Two equal arms, 40 mm apart and rigidly joined by a 20 mm steel tube, carry a robot's driven wheel, and 4,000 arms are needed a year. From the main 10 mm pivot pin, the wheel carrier's 10 mm pin is 50 mm behind at the same height, the damper's 8 mm pin is 110 mm behind and 40 mm up, the tube's axis is 23 mm ahead and 5 mm up, and a fixed 12 mm rubber-sleeved pin, 18 mm behind and 22 mm down, must stop the swing at 13 degrees each way. At worst one arm takes 1,250 N upward at the carrier's pin.

Everything the arm does lies in one plane, so it is a laser-cut plate of 4 mm S235, which welds readily to the tube. The pin holes are reamed in line after a pair is welded, since welding would pull finished holes out of line.

The outline wraps three circles: 15 mm radius round the tube, 16.5 mm round the stop and 12 mm round the damper's pin. The stop works in a round window of 24.9 mm. The sleeve meets its edge after 13 degrees either way, so no separate stop piece is needed on the arm.

The window is the weak section. About 40 mm of plate remains above it, 32 mm from the loaded pin: 1,250 × 32 / (4 × 40² / 6) = 38 MPa, well under 235. Below the window a 4 mm rim closes the ring.

CAD program (build123d, mm):

```python
"""Drive arm, drawn where it stands in the robot: y runs rearward from the wheel's axle and z up from the floor.

The main pivot pin, from which the brief measures, is at y = -100, z = 116.
"""

import math
from build123d import *

def moved(points, centre):
    return [(x + centre[0], y + centre[1]) for x, y in points]


DRIVE_PIVOT = (-100, 116)
LINK_PIVOT = (-100, 64)
LINK_L = 50
UPPER_PIN, LOWER_PIN = moved([DRIVE_PIVOT, LINK_PIVOT], (LINK_L, 0))
DRIVE_STOP = (-82, 94)
DRIVE_EYE = (10, 156)
TUBE_AT = (-123, 121)
TUBE_D = 20
DRIVE_SWING = 13
ARM_T = 4
PIVOT_D = 10
EYE_D = 8
SLEEVE_D = 12


def lobed(circles):
    """A face whose edge wraps circles (x, y, radius) anticlockwise; a negative radius is a hollow."""
    def tangent(a, b):
        turn = math.atan2(b[1] - a[1], b[0] - a[0]) - math.acos((a[2] - b[2]) / math.dist(a[:2], b[:2]))
        return [Vector(x + r * math.cos(turn), y + r * math.sin(turn)) for x, y, r in (a, b)]
    lines = [tangent(a, b) for a, b in zip(circles, circles[1:] + circles[:1])]
    with BuildSketch() as sketch:
        with BuildLine():
            for (a, b), (c, _) in zip(lines, lines[1:] + lines[:1]):
                Line(a, b)
                if (c - b).length > 0.001:
                    TangentArc(b, c, tangent=b - a)
        make_face()
    return sketch.sketch


def holes(*groups):
    """Circles, from groups of (diameter, centres)."""
    with BuildSketch() as sketch:
        for d, centres in groups:
            with Locations(*centres):
                Circle(d / 2)
    return sketch.sketch


DRIVE_ARM_PINS = [(PIVOT_D, [DRIVE_PIVOT, UPPER_PIN]), (EYE_D, [DRIVE_EYE])]


def stop_window(pivot, stop, swing):
    """The round window in which a stop pin plays."""
    return SLEEVE_D + 4 * math.dist(pivot, stop) * math.sin(math.radians(swing / 2)), [stop]


def cheek(lobes, *openings):
    """A flat plate, the whole arm, whose outline wraps the circles in lobes."""
    with BuildPart() as plate:
        with BuildSketch(Plane.YZ):
            add(lobed(lobes))
            add(holes(*openings), mode=Mode.SUBTRACT)
        extrude(amount=ARM_T / 2, both=True)
    return plate.part


result = cheek([(*TUBE_AT, 15), (*DRIVE_STOP, 16.5), (*DRIVE_EYE, 12)], *DRIVE_ARM_PINS, (TUBE_D + 0.2, [TUBE_AT]), stop_window(DRIVE_PIVOT, DRIVE_STOP, DRIVE_SWING))
```
